- Turns the outermost of three concentric drive tubes in a robot's forearm.
- Datum: z = 0 at the forearm's root face, toward the wrist.
- Driven by a pinion of 22 teeth, module 2, 78 mm off the axis. Pinion and anti-backlash disc together cover about 15 mm, from z = -28.
- Torque: 103 N m continuous, 185 N m peak.
- Runs in a bearing of 100 mm bore at z = -6 to 7, and must slide 2.5 mm either way in it.
- Drives a tube 100 mm outside, 96 mm inside, whose end lies at z = 22. No play is allowed.
- A second shaft, 80 mm across, turns inside it on a bearing 91 by 5, at z = -19 to -14. A spring pushes that bearing toward the wrist with 160 N. A seal 88 by 4 follows it.
- Greased; 300 a year.

The centre distance fixes 56 teeth: 2 × (22 + 56) / 2 = 78. The teeth are 15 mm wide, to meet both pinion and disc. I use 42CrMo4, hobbed, with induction-hardened teeth and ground seats, because only the teeth and seats need the extra work.

Behind the teeth the hub drops to 99.96 mm, to slide in its bearing. The bore of a normal 100 mm bearing can be as small as 99.98 mm, so a hub of 99.99 mm could bind by 0.01 mm. I have it ground to 99.95 to 99.97 mm, which leaves a clearance of 0.01 to 0.05 mm. The step lies at z = -8.5, exactly 2.5 mm short of the bearing. Inside, the 91 mm bearing is pressed against a shoulder at z = -14, so the spring's push passes through it into the gear.

Four dogs, 16 mm high, stand on the far end. Their flanks lean in by 4°, and the spring wedges them into the tube's slots without play. That is less than the friction angle of steel on steel, about 6° at a coefficient of 0.1, so torque does not push them out. At 185 N m each dog passes about 940 N to the tube's 2 mm wall, some 50 MPa.

CAD program (FreeCAD, mm):

```python
"""Ring gear 4."""

import math
import FreeCAD as App
import Part
from FreeCAD import Vector


def polar(radius, angle, centre=(0, 0)):
    return centre[0] + radius * math.cos(math.radians(angle)), centre[1] + radius * math.sin(math.radians(angle))


TIGHT = 0.005  # on the radius of a bearing's pressed seat
HUB_SLIDE = 0.02  # on the radius of gear 4's hub, ground to 99.95 to 99.97 across: its bearing's bore may be only 99.98
LEAD = 0.5  # lead-in chamfer
MODULE, BACKLASH, PRESSURE_ANGLE = 2, 0.04, 20
WRIST_DRIVES = {4: (60, 22, 56, -28)}  # bearing round axis 4, teeth of pinion and ring gear, where the teeth begin
RING_FACE = 15
DOG, DOG_HEIGHT, DOG_ROOT, DOG_TAPER, DOG_POINT = 16, 16, 3.5, 4, 2.5  # the flanks begin above the root, and lean in by the taper
RING_GEAR_END = 36
RING_GEARS = {4: [(45.5 - TIGHT, -28, 0.3), (58, -28, LEAD), (58, -13, LEAD), (53, -13), (53, -8.5), (50 - HUB_SLIDE, -8.5), (50 - HUB_SLIDE, RING_GEAR_END, LEAD), (43, RING_GEAR_END, LEAD), (43, -9.5), (44, -9.5),
                  (44, -14, 0.3), (45.5 - TIGHT, -14)]}
ORIGIN, Z = Vector(0, 0, 0), Vector(0, 0, 1)


def dog_half(height):
    return DOG / 2 - (height - DOG_ROOT) * math.tan(math.radians(DOG_TAPER))


DOG_FLANK = [(DOG / 2, DOG_ROOT), (dog_half(DOG_HEIGHT - DOG_POINT), DOG_HEIGHT - DOG_POINT), (dog_half(DOG_HEIGHT - DOG_POINT) - DOG_POINT - 1, DOG_HEIGHT + 1)]


def chamfered(profile):
    """The corners of a closed profile; (r, z, c) is a corner that is broken by c."""
    points = []
    for k, (r, z, *size) in enumerate(profile):
        for other in (profile[k - 1], profile[(k + 1) % len(profile)]) if size else ():
            t = size[0] / math.dist((r, z), other[:2])
            points.append((r + (other[0] - r) * t, z + (other[1] - z) * t))
        if not size:
            points.append((r, z))
    return points


def polygon_face(points):
    """The face of a closed polygon (x, z) on the XZ plane."""
    corners = [Vector(x, 0, z) for x, z in points]
    return Part.Face(Part.makePolygon(corners + corners[:1]))


def half_section(profile):
    """The sketch of a closed profile (radius, z)."""
    return polygon_face(chamfered(profile))


def half_tooth(radius, pitch_radius, module, backlash):
    """Half the angle, in radians, that an involute tooth takes up at a radius."""
    pressure = math.radians(PRESSURE_ANGLE)
    there = math.acos(min(pitch_radius * math.cos(pressure) / radius, 1))
    return (math.pi * module / 2 - backlash) / (2 * pitch_radius) + math.tan(pressure) - pressure - math.tan(there) + there


def tooth_gaps(teeth, z0, z1):
    """What a hob takes from a blank; a tooth stands on X."""
    pitch = MODULE * teeth / 2
    root, tip = pitch - 1.25 * MODULE, pitch + MODULE + 0.1  # the root lies outside the base circle

    def spot(r, side):
        return Vector(*polar(r, side * (180 / teeth - math.degrees(half_tooth(r, pitch, MODULE, BACKLASH)))), z0)

    edges = [
        Part.LineSegment(spot(root, 1), spot(root, -1)).toShape(),
        Part.Arc(spot(root, -1), spot(pitch, -1), spot(tip, -1)).toShape(),
        Part.Arc(spot(tip, -1), Vector(tip + 0.5, 0, z0), spot(tip, 1)).toShape(),
        Part.Arc(spot(tip, 1), spot(pitch, 1), spot(root, 1)).toShape(),
    ]
    gap = Part.Face(Part.Wire(edges)).extrude(Vector(0, 0, z1 - z0))
    return [gap.rotated(ORIGIN, Z, (k + 0.5) * 360 / teeth) for k in range(teeth)]


def cut_dogs(hub, end):
    """Leaves four tapered dogs standing on the end of the hub."""
    root = end - DOG_HEIGHT
    corner = [(DOG / 2, 0), *DOG_FLANK, (60, DOG_HEIGHT + 1), (60, 0)]
    beside = polygon_face([(x, root + z) for x, z in corner]).extrude(Vector(0, 60, 0))
    gap = beside.common(beside.mirror(ORIGIN, Vector(1, -1, 0)))
    return hub.cut([gap.rotated(ORIGIN, Z, a) for a in range(0, 360, 90)])


def far_end(profile):
    return max(point[1] for point in profile)


axis = 4

_, _, teeth, start = WRIST_DRIVES[axis]
gear = half_section(RING_GEARS[axis]).revolve(ORIGIN, Z, 360)
gear = gear.rotated(ORIGIN, Z, 6.5 * 360 / teeth)  # the seam lies in a gap of the teeth and of the dogs, and splits none of them
gear = gear.cut(tooth_gaps(teeth, start, start + RING_FACE))
gear = cut_dogs(gear, far_end(RING_GEARS[axis]))

result = gear
Part.show(result)
```
